We need a beam that carries a flipper gearbox and passes its torque into the hull of a tracked rover. Ten a year.

Take the axle as datum: x toward the hull's end, y along the axle, z up. The gearbox stands on the beam at z -31.5 and has M5 threads in its feet at x -21 and 17, y -28.1 and 8.1. At y ±87 the beam meets two bearing cheeks. Each has countersunk clearance holes for M4 at x -15 and -4, and holes for 4 mm dowels at x -26 and 7, all at z -35.5.

Two M4 screws from the hull's end, at y ±80, z -35.5, pull the whole axle outward with 300 N each. Stay inside x 25 there and above z -43.

The gearbox reacts up to 130 N m about the axle, and the nearer cheek takes about 73 of it.

A plain bar does this, milled from 6061 flat bar: 174 mm between the cheeks, 55.5 wide and 8 thick. With its top at z -31.5, the cheeks' hole line runs through the middle of its thickness, so threads and dowel holes have equal metal above and below.

The screws at the ends only clamp. The torque goes through the two dowels, set 33 mm apart: 73 N m / 0.033 m is 2.2 kN on each, so the beam gets 10 mm deep press-fit holes for hardened pins. The M4 threads between them are also 10 mm deep.

Four countersunk M5 holes take the gearbox screws from below and keep the underside flat. The outer edge has two M4 threads, 11 mm deep, for the pulling screws. They end just short of the dowel holes that cross their path. The screw holes come from one drill jig. The dowel holes need more, as the pins have only about 0.01 mm of play in the cheeks' 4.02 mm holes, which is less than a jig can promise. So both cheeks are clamped on without their screws, whose countersunk heads would pull them off line. They are lined up on a bar through their bearing seats, with its centre 31.5 mm above the beam and 24.5 mm in from the outer edge, and drilled and reamed together with the beam to 3.98 mm. The cheeks' holes are then opened to 4.02 mm, and the three parts stay together as a set.

The part in CadQuery (millimetres):

```python
"""Cross member. x = 0 lies under the axle, and +x is the end of the hull; z = 0 is the underside, 39.5 below the axle."""

import cadquery as cq

PITCH = {2: 0.4, 3: 0.5, 4: 0.7, 5: 0.8, 6: 1.0, 10: 1.5}
CLEAR = {2: 2.4, 3: 3.4, 4: 4.5, 5: 5.5, 6: 6.6}
SINK = {3: 6.8, 4: 9.0, 5: 11.2}
DOWEL_PRESS = 3.98  # hardened ISO 8734 pins, m6; press is the reamed hole in this beam
HULL_Y = 97
SIDE_WEB = 2
CHEEK_T, CHEEK_END = 8, 24.5
CHEEK_OUT = HULL_Y - SIDE_WEB
CHEEK_IN = CHEEK_OUT - CHEEK_T
# takes the flippers' torque into the cheeks
CROSS_BACK, CROSS_T = 31, 8
CROSS_SCREWS = (-15, -4)
CROSS_DOWELS = (-26, 7)
DRAW_SCREW_Y = 80
LAST_FACE = 22
FLIPPER_BOX_Y = -10
FLIPPER_BOX_WASHER, FLIPPER_BOX_PLAY, FLIPPER_BOX_PLATE = 2, 0.1, 10
FLIPPER_BOX_FOOT_SCREWS = (-21, 17)


def face_at(origin, normal, x):
    return cq.Workplane(cq.Plane(origin=origin, xDir=x, normal=normal))


def under(z=0):
    """The underside at z; seen from there, y is turned over."""
    return face_at((0, 0, z), (0, 0, -1), (1, 0, 0))


def cutters(plane, points, section):
    """A half section of (radius, z), revolved and set at each point."""
    tool = cq.Workplane("XZ").polyline(section).close().revolve(360, (0, 0, 0), (0, 1, 0))
    return plane.pushPoints(points).eachpoint(tool.val(), useLocalCoordinates=True)


def tap_blind(plane, points, m, depth):
    """The thread at its major diameter, and the core hole three pitches deeper."""
    core, end = (m - PITCH[m]) / 2, -depth - 3 * PITCH[m]
    return cutters(plane, points, [(0, 0), (m / 2, 0), (m / 2, -depth), (core, -depth), (core, end), (0, end - 0.6 * core)])


def dowel_holes(plane, points, depth):
    return cutters(plane, points, [(0, 0), (DOWEL_PRESS / 2, 0), (DOWEL_PRESS / 2, -depth), (0, -depth - 1.2)])


BOX_IN = LAST_FACE / 2 + FLIPPER_BOX_WASHER + FLIPPER_BOX_PLAY
BOX_OUT = BOX_IN + FLIPPER_BOX_PLATE
BOX_FOOT_SCREWS = [(x, s * (BOX_IN + BOX_OUT) / 2 - FLIPPER_BOX_Y) for x in FLIPPER_BOX_FOOT_SCREWS for s in (1, -1)]  # seen from below

p = (
    cq.Workplane("XY")
    .box(CROSS_BACK + CHEEK_END, 2 * CHEEK_IN, CROSS_T, centered=(False, True, False))
    .translate((-CROSS_BACK, 0, 0))
)
p = p.copyWorkplane(under()).pushPoints(BOX_FOOT_SCREWS).cskHole(CLEAR[5], SINK[5], 90)

end_face = face_at((CHEEK_END, 0, CROSS_T / 2), (1, 0, 0), (0, 1, 0))
p = p.cut(tap_blind(end_face, [(s * DRAW_SCREW_Y, 0) for s in (1, -1)], 4, 11))

for s in (1, -1):
    side = face_at((0, s * CHEEK_IN, CROSS_T / 2), (0, s, 0), (1, 0, 0))
    p = p.cut(tap_blind(side, [(x, 0) for x in CROSS_SCREWS], 4, 10))
    p = p.cut(dowel_holes(side, [(x, 0) for x in CROSS_DOWELS], 10))

result = p
```
